A player rolls a ball launcher's head about its bore to change the spin, in steps of 45°. The muzzle needs a face that shows those steps and finishes its end.

Requirements:
- Muzzle end: 59 outside, 47 bore, formed by two half shells that meet on a plane through the bore. Each half's end face has 1° of draft: it falls back from that plane, by 0.5 at the outside.
- The shells must still come apart for a wheel change.
- Balls of up to 40.6 mm leave through the bore at about 20 m/s and must not catch.
- It carries no load beyond a finger's touch.
- 8,000 a year.

Nothing loads this piece, so it can be a thin flat ring. ABS matches a case part in look and takes adhesive well; a flat mould with an edge gate is about as simple as a tool gets.

The ring is 1.2 mm thick. Its 47 mm bore continues the muzzle's, leaving no step for a ball to catch. The outside is 57.4, which sets it 0.8 inside the muzzle's edge all round and hides small errors in placing it.

Eight radial ticks, 3.2 long and 1 wide, mark the 45° steps. They are 0.25 deep, so the ring stays whole behind them. The back is plain and is glued to one shell only, so the other lifts away freely. It touches the muzzle where the shells meet and stands 0.5 off at the sides, so the adhesive must be a gap-filling one, and the ring is held square to the bore while it sets.

The part in build123d (millimetres):

```python
"""Spin ring."""

from build123d import *

ROLL_STEP = 45
MUZZLE_R = 29.5
MUZZLE_BORE = 47
RING_T = 1.2

with BuildPart() as ring:
    Cylinder(MUZZLE_R - 0.8, RING_T, align=(Align.CENTER, Align.CENTER, Align.MIN))
    Cylinder(MUZZLE_BORE / 2, 2 * RING_T, mode=Mode.SUBTRACT)
    with Locations((0, 0, RING_T)), PolarLocations((MUZZLE_R + MUZZLE_BORE / 2) / 2 - 0.4, 360 // ROLL_STEP):
        Box(3.2, 1, 0.5, mode=Mode.SUBTRACT)  # ticks all round, one roll step apart

result = ring.part
```
